- Holds a small servo motor in a robot's forearm and lets its toothed belt be tensioned; 800 a year.
- Forearm: four raised pads with M4 threads, on a rectangle of 82 × 21 mm centred on the motor's axis. The motor hangs through an opening between them.
- Motor: 60 mm square flange, 5 mm thick, level with the pads; 50 mm pilot, 3 mm high; four M4 clearance holes on a 70 mm circle, on the diagonals, reached from the motor's side.
- Belt pulley: its lower rim turns 6 mm above the pads.
- The motor must shift at least 1 mm each way along the 82 mm direction.
- Belt pull is about 130 N at peak. Covered, dry room.

Between pads and pulley there are 6 mm, so the plate is 5 mm thick and the pulley clears it by 1 mm. The motor's own holes have no threads, so its screws come from below into M4 threads in the plate: a 10 mm screw passes the 5 mm flange and ends flush.

Steel suits this, since 5 mm of thread in S235 holds an M4 well. At 130 N the plate hardly notices the belt.

The four fixing holes are slots of 7.5 × 4.5 mm, which give 1.5 mm of travel each way. The motor moves with the plate, so its pilot can sit closely in a 50.2 mm hole. An outline of 96 × 64 mm leaves 3.25 mm beyond the slots.

Outline, slots and pilot hole are laser-cut, and only the threads need another step. Tumbling takes off the burrs and zinc protects the steel.

The part in CadQuery (millimetres):

```python
"""Motor plate."""

import cadquery as cq

CLEARANCE = {3: 3.4, 4: 4.5, 5: 5.5, 6: 6.6, 8: 9, 10: 11, 14: 15.5, 16: 18}
SERVO_PCD, SERVO_SCREW, SERVO_PILOT = 70, 4, 50  # 150 W, bend and twist
MOTOR_PLATE, MOTOR_PLATE_T, MOTOR_PLATE_SCREWS = (96, 64), 5, (82, 21)  # the screws stand clear of the belts

result = (
    cq.Workplane("XY")
    .rect(*MOTOR_PLATE)
    .extrude(MOTOR_PLATE_T)
    .edges("|Z")
    .fillet(8)
    # to tension the belt
    .workplane(origin=(0, 0, 0))
    .rarray(*MOTOR_PLATE_SCREWS, 2, 2)
    .slot2D(CLEARANCE[4] + 3, CLEARANCE[4])
    .cutThruAll()
    # pilot
    .workplane(origin=(0, 0, 0))
    .circle((SERVO_PILOT + 0.2) / 2)
    .cutThruAll()
    # motor screws
    .workplane(origin=(0, 0, 0))
    .polarArray(SERVO_PCD / 2, 45, 360, 4)
    .circle(SERVO_SCREW / 2)
    .cutThruAll()
)
```
